- Right foot of a humanoid robot that also stands on this foot alone: 17.7 N.
- Datum: ankle shaft, running fore and aft; x outward, in mm.
- The shaft stands 14 above the ground, with a 1 rubber pad under the foot.
- Servo: nose at x = -10, tail at x = 29.8, 20.1 high, 40 between front and rear faces. Both faces have holes for M2 tapping screws at x = 27, level with the shaft, and at x = 20, 7 above and below it.
- The ankle bracket's cheeks swing with a radius of 11, between 26.7 and 28.2 before and behind the centre.
- The left ankle is 64 away, and the feet must not touch.
- The ankle holds 0.84 N m, and 1.67 N m at stall.
- 1,000 a year.

The foot is one piece of 1.52 mm 5052-H32 aluminium, with the servo's mount bent up out of the floor, so no bracket is added.

The floor's top lies 11.5 mm below the shaft, 0.5 mm clear of the swinging cheeks. The sole runs 50 mm outward and 25.7 mm inward, short of the halfway line at 32 mm. Its flat part ends 47 mm outward. There the weight asks 17.7 x 0.047 = 0.83 N m, just what the ankle can hold. It is 118 mm long. Rims along both sides, up to 11 mm high, stiffen it.

Two tabs, 40.3 mm apart, take two screws each in close 2.1 mm holes. The servo's underside rests on two tongues bent up 15 degrees, and its nose stops on a low rib. The screws then hold a case that already sits in place. A second rib edges the window's outer end.

The model, in CadQuery:

```python
"""Right sole: the left one, whose +x is outward, mirrored at the end, so that outward is -x in the result."""

from math import cos, radians, sin
import cadquery as cq

SHEET = 1.52
RELIEF = 1.6
SPARE_HOLE = 1.8
M2_CLOSE = 2.1  # drilled in a jig, 2.04 when painted: these screws hold a servo's case like dowels, not by friction
SERVO_W = 20.09
SERVO_NOSE = 10
FACE = 20
MOUNT_X, BOLT_R = 20, 7
CASE_CLEAR = 0.15  # on each side, between a case and the bracket that wraps it; the case's chamfers lead it in
CASE_WALL = FACE + CASE_CLEAR
MOUNT = {"tail": (MOUNT_X + BOLT_R, 0), "+": (MOUNT_X, BOLT_R), "-": (MOUNT_X, -BOLT_R), "nose": (MOUNT_X - BOLT_R, 0),
         "tail+": (MOUNT_X + BOLT_R, BOLT_R), "tail-": (MOUNT_X + BOLT_R, -BOLT_R), "nose+": (MOUNT_X - BOLT_R, BOLT_R), "nose-": (MOUNT_X - BOLT_R, -BOLT_R)}
ANKLE_Z, PAD_T = 14, 1
SOLE_Z = PAD_T - ANKLE_Z
SOLE_IN, SOLE_OUT, TOE_IN, TOE_OUT = -25.7, 50, -6, 30.5
TOE, RIM_FRONT, RIM_REAR, HEEL = -55.5, -47, 56, 62.5
RIM_H, RIM_EAR_H, RIM_RAMP, RIM_EAR = 9, 11, 13, 10
RIM_SLOT_L, RIM_SLOT_W, RIM_SLOT_AT, RIM_SLOT_H = 8, 2, 14.5, 7.3
TAB_IN, TAB_OUT, TAB_TOP, RIB_OUT, RIB_HALF, RIB_H = 10.5, 30, 3, 37.5, 19, 5.5
RIB_IN = -SERVO_NOSE - CASE_CLEAR - 2 * SHEET  # the servo's nose stops on this rib
SEAT_IN, SEAT_OUT, SEAT_Y, SEAT_BEND = 4, 8.5, 15, 15  # two tongues on which the servo lies


def outline(points):
    """A sketch through corners (x, y) or (x, y, radius)."""
    sketch = cq.Sketch().polygon([p[:2] for p in points + points[:1]])
    for x, y, radius in (p for p in points if len(p) == 3):
        sketch = sketch.reset().vertices(cq.selectors.NearestToPointSelector((x, y, 0))).fillet(radius)
    return sketch.reset()


def both_sides(half):
    """The corners of an outline's +x half, and back along their mirror image."""
    return half + [(-p[0], *p[1:]) for p in half[::-1] if p[0]]


def bend(start, end, angle=90):
    """An upward bend to the left of an edge of the floor, and the plane of its flange, centred on the edge."""
    root, edge = cq.Vector(*start, SOLE_Z), cq.Vector(*end, SOLE_Z) - cq.Vector(*start, SOLE_Z)
    along, up = edge.normalized(), cq.Vector(0, 0, 1)
    back = along.cross(up)
    middle = root + edge * 0.5
    body = (
        cq.Workplane(cq.Plane(middle, along, back))
        .rect(edge.Length, SHEET, centered=(True, False))
        .revolve(angle, (0, 2 * SHEET), (1, 2 * SHEET))
    )
    c, s = cos(radians(angle)), sin(radians(angle))
    origin = middle + up * (2 * SHEET * (1 - c)) - back * (2 * SHEET * s)
    return body, cq.Plane(origin, along, up * c + back * s)


SOLE_EDGES = SOLE_IN + 2 * SHEET, SOLE_OUT - 2 * SHEET
SOLE_OUTLINE = [(SOLE_EDGES[0], RIM_REAR), (SOLE_EDGES[0], RIM_FRONT), (TOE_IN, TOE, 4), (TOE_OUT, TOE, 4),
                (SOLE_EDGES[1], RIM_FRONT), (SOLE_EDGES[1], RIM_REAR), (TOE_OUT, HEEL, 4), (TOE_IN, HEEL, 4)]
SOLE_SCREWS = [MOUNT["tail"], MOUNT["-"]]


def make_left_sole():
    """Two tabs bent up out of the window hold the ankle roll servo; origin on its axis."""
    root, length = CASE_WALL + 2 * SHEET, RIM_REAR - RIM_FRONT
    seat = (-SERVO_W / 2 - SOLE_Z - SHEET * (2 - cos(radians(SEAT_BEND)))) / sin(radians(SEAT_BEND))
    rim, ear, step = RIM_H - 2 * SHEET, RIM_EAR_H - 2 * SHEET, RIM_RAMP + RIM_EAR
    rim_half = [(length / 2, 0), (length / 2 - RIM_RAMP, ear, 2), (length / 2 - step, ear, 1), (length / 2 - step - 2, rim, 1)]

    def floor():
        return cq.Workplane("XY", origin=(0, 0, SOLE_Z))

    window = (
        floor()
        .center((RIB_IN + RIB_OUT) / 2, 0)
        .rect(RIB_OUT - RIB_IN + RELIEF, 2 * root + RELIEF)
        .extrude(SHEET)
        .edges("|Z")
        .fillet(1)
    )
    tab_roots = (
        floor()
        .pushPoints([((TAB_IN + TAB_OUT) / 2, side * (root + RELIEF / 2)) for side in (-1, 1)])
        .rect(TAB_OUT - TAB_IN, RELIEF)
        .extrude(SHEET)
    )
    rib_roots = (
        floor()
        .pushPoints([(RIB_IN - RELIEF / 2, 0), (RIB_OUT + RELIEF / 2, 0)])
        .rect(RELIEF, 2 * RIB_HALF)
        .extrude(SHEET)
    )
    seat_roots = (
        floor()
        .pushPoints([((SEAT_IN + SEAT_OUT) / 2, side * (SEAT_Y + root + RELIEF) / 2) for side in (-1, 1)])
        .rect(SEAT_OUT - SEAT_IN, root + RELIEF - SEAT_Y)
        .extrude(SHEET)
    )
    sole = (
        floor()
        .placeSketch(outline(SOLE_OUTLINE))
        .extrude(SHEET)
        .cut(window)
        .union(tab_roots)
        .union(rib_roots)
        .union(seat_roots)
    )

    for start, end in (((SOLE_EDGES[0], RIM_FRONT), (SOLE_EDGES[0], RIM_REAR)), ((SOLE_EDGES[1], RIM_REAR), (SOLE_EDGES[1], RIM_FRONT))):
        body, plane = bend(start, end)
        profile = outline(both_sides(rim_half))
        if start[0] > 0:
            profile = (
                profile
                .push([(side * (length / 2 - RIM_SLOT_AT), RIM_SLOT_H - 2 * SHEET) for side in (-1, 1)])
                .slot(RIM_SLOT_L - RIM_SLOT_W, RIM_SLOT_W, mode="s")
                .reset()
            )
        sole = sole.union(body).union(cq.Workplane(plane).placeSketch(profile).extrude(SHEET))

    for x, side in ((RIB_IN, 1), (RIB_OUT, -1)):
        body, plane = bend((x, side * RIB_HALF), (x, -side * RIB_HALF))
        rib = cq.Workplane(plane).rect(2 * RIB_HALF, RIB_H - 2 * SHEET, centered=(True, False)).extrude(SHEET)
        sole = sole.union(body).union(rib)

    for start, end in (((SEAT_IN, -SEAT_Y), (SEAT_OUT, -SEAT_Y)), ((SEAT_OUT, SEAT_Y), (SEAT_IN, SEAT_Y))):
        body, plane = bend(start, end, SEAT_BEND)
        tongue = cq.Workplane(plane).rect(SEAT_OUT - SEAT_IN, seat, centered=(True, False)).extrude(SHEET)
        sole = sole.union(body).union(tongue)

    tab = (
        outline([(TAB_IN, SOLE_Z + 2 * SHEET), (TAB_OUT, SOLE_Z + 2 * SHEET), (TAB_OUT, TAB_TOP, 1.5), (TAB_IN, TAB_TOP, 1.5)])
        .push(SOLE_SCREWS)
        .circle(M2_CLOSE / 2, mode="s")
        .reset()
        .push([MOUNT["tail-"], MOUNT["nose-"]])
        .circle(SPARE_HOLE / 2, mode="s")
        .reset()
    )
    for start, end, y in (((TAB_IN, -root), (TAB_OUT, -root), -CASE_WALL), ((TAB_OUT, root), (TAB_IN, root), CASE_WALL + SHEET)):
        body, _ = bend(start, end)
        sole = sole.union(body).union(cq.Workplane("XZ", origin=(0, y, 0)).placeSketch(tab).extrude(SHEET))
    return sole


result = make_left_sole().mirror("YZ")
```
